Each half of a drone's flat deck, 146 mm from centre to edge, needs a weather cover over boards and wiring that stand 45 mm high out to 90 mm from the centre line, 35 mm high out to 99 mm and 30 mm high out to 107 mm. Taking the deck's centre as datum, x sideways, y aft and z up, M3 screws from above enter posts under the deck at (66, ±118) and (128, ±38), and a satellite antenna of 32 mm diameter with an M8 stud sits level at (89, 25, 70), its 13 mm nut reached from inside. A lift-off hatch spans the middle, its edge 38 mm from the centre line at the deck and 50 mm at z = 71, and seals on this cover through 4 mm wide foam tape. One design serves both sides by a half turn, 120 a year, in rotor wash and showers.

A domed shell sheds rain and is stiff when thin, so the skin is 2 mm, starting 145 mm out at the deck, inside its edge, and rising to a nearly flat crown at 68 mm. That clears the wiring and needs no ribs.

Such a double-curved shape would want a costly mould for 120 pieces. Sintered PA12 needs none, and filling and painting close its surface.

The inner edge runs 5 mm under the hatch, enough for the 4 mm tape. Each screw goes down an 8.5 mm well to a 3 mm floor on the deck, so the screws clamp solid plastic and the dome isn't pulled down. The wells have their own walls, which keep rain away from the boards.

For the antenna a 34 mm turret rises out of the shell to 70 mm. It is hollow, 30 mm inside, with a 3 mm roof and an 8.4 mm hole, so a socket reaches the nut.

The part in CadQuery (millimetres):

```python
"""Side cover. The deck's top, z = 0 in the brief, lies here at DECK_Z = 317."""

import math
import cadquery as cq

CLEAR = {2: 2.4, 2.5: 2.9, 3: 3.4, 4: 4.5}  # ISO 273, medium


def polar(radius, count, start=0):
    return [(radius * math.cos(a), radius * math.sin(a)) for a in (math.radians(start + 360 * k / count) for k in range(count))]


def tan(degrees):
    return math.tan(math.radians(degrees))


PLATE, LOWER_Z, FRAME_GAP = 2, 287, 26
FLOOR_Z = LOWER_Z + PLATE
UPPER_Z = FLOOR_Z + FRAME_GAP
DECK_Z = UPPER_Z + PLATE
SIDE_SPACERS = [(66, 118), (66, -118), (128, 38), (128, -38)]  # the posts under the deck that take the cover's screws
SKIN = 2
CANOPY = [(DECK_Z, 145, 142, 2.2), (330, 138, 139, 2.25), (345, 125, 133, 2.35), (360, 108, 123, 2.5), (372, 90, 110, 2.7), (381, 71, 91, 2.9), (385, 55, 69, 2.9)]
HATCH_LOW = 38
HATCH_HIGH = 50
HATCH_LAP = 5
HATCH_GAP = 1
CROWN_Z = CANOPY[-1][0] + HATCH_GAP + SKIN
TURRET, TURRET_D, TURRET_Z, WELL_D, WELL_FLOOR = (89, 25), 34, 387, 8.5, 3
BOSS_FLOOR = 3


def rods(points, d, z0, z1):
    return cq.Workplane("XY", origin=(0, 0, z0)).pushPoints(points).circle(d / 2).extrude(z1 - z0)


def oval(z, half_w, half_l, n):
    """A level outline between an ellipse (n = 2) and a rectangle."""
    reach = [(abs(x) ** n + abs(y) ** n) ** (-1 / n) for x, y in polar(1, 32, 180)]
    points = [cq.Vector(half_w * x * r, half_l * y * r, z) for (x, y), r in zip(polar(1, 32, 180), reach)]
    return cq.Wire.assembleEdges([cq.Edge.makeSpline(points, periodic=True, parameters=list(range(33)))])


def dome(rows, grow=0, past=0):
    """A solid lofted through rows, its skin moved out by grow and its open end drawn out by past."""
    up, moved = math.copysign(1, rows[-1][0] - rows[0][0]), []
    for k, (z, half_w, half_l, n) in enumerate(rows):
        before, after = rows[max(k - 1, 0)], rows[min(k + 1, len(rows) - 1)]
        slope = math.atan2(before[1] - after[1], abs(after[0] - before[0]))
        out, rise = grow * math.cos(slope), grow * math.sin(slope)
        if k == 0:
            out, rise = grow / math.cos(slope), -past
        elif k == len(rows) - 1:
            out, rise = grow * tan(15), grow
        moved.append(oval(z + up * rise, half_w + out, half_l + out, n))
    return cq.Workplane(obj=cq.Solid.makeLoft(moved))


def beyond(less=0):
    """All of the canopy on the far side of the hatch's edge."""
    spread = (HATCH_HIGH - HATCH_LOW) / (CROWN_Z - DECK_Z)
    low, high = DECK_Z - 10, CROWN_Z + 10
    side = [(HATCH_LOW - less + spread * (z - DECK_Z), z) for z in (low, high)]
    return cq.Workplane("XZ").polyline([*side, (-200, high), (-200, low)]).close().extrude(200, both=True)


room = (
    dome(CANOPY, -SKIN, 1)
    .union(rods([TURRET], TURRET_D - 2 * SKIN, 345, TURRET_Z - BOSS_FLOOR))
    .cut(rods(SIDE_SPACERS, WELL_D + 2 * SKIN - 0.5, DECK_Z - 2, CROWN_Z))
)
cover = (
    dome(CANOPY)
    .union(rods([TURRET], TURRET_D, 345, TURRET_Z))
    .cut(room)
    .cut(beyond(HATCH_LAP))
    .cut(rods([TURRET], 8.4, TURRET_Z - 5, TURRET_Z))
    .cut(rods(SIDE_SPACERS, WELL_D, DECK_Z + WELL_FLOOR, CROWN_Z))
    .cut(rods(SIDE_SPACERS, CLEAR[3], DECK_Z, DECK_Z + WELL_FLOOR))
)

result = cover
```
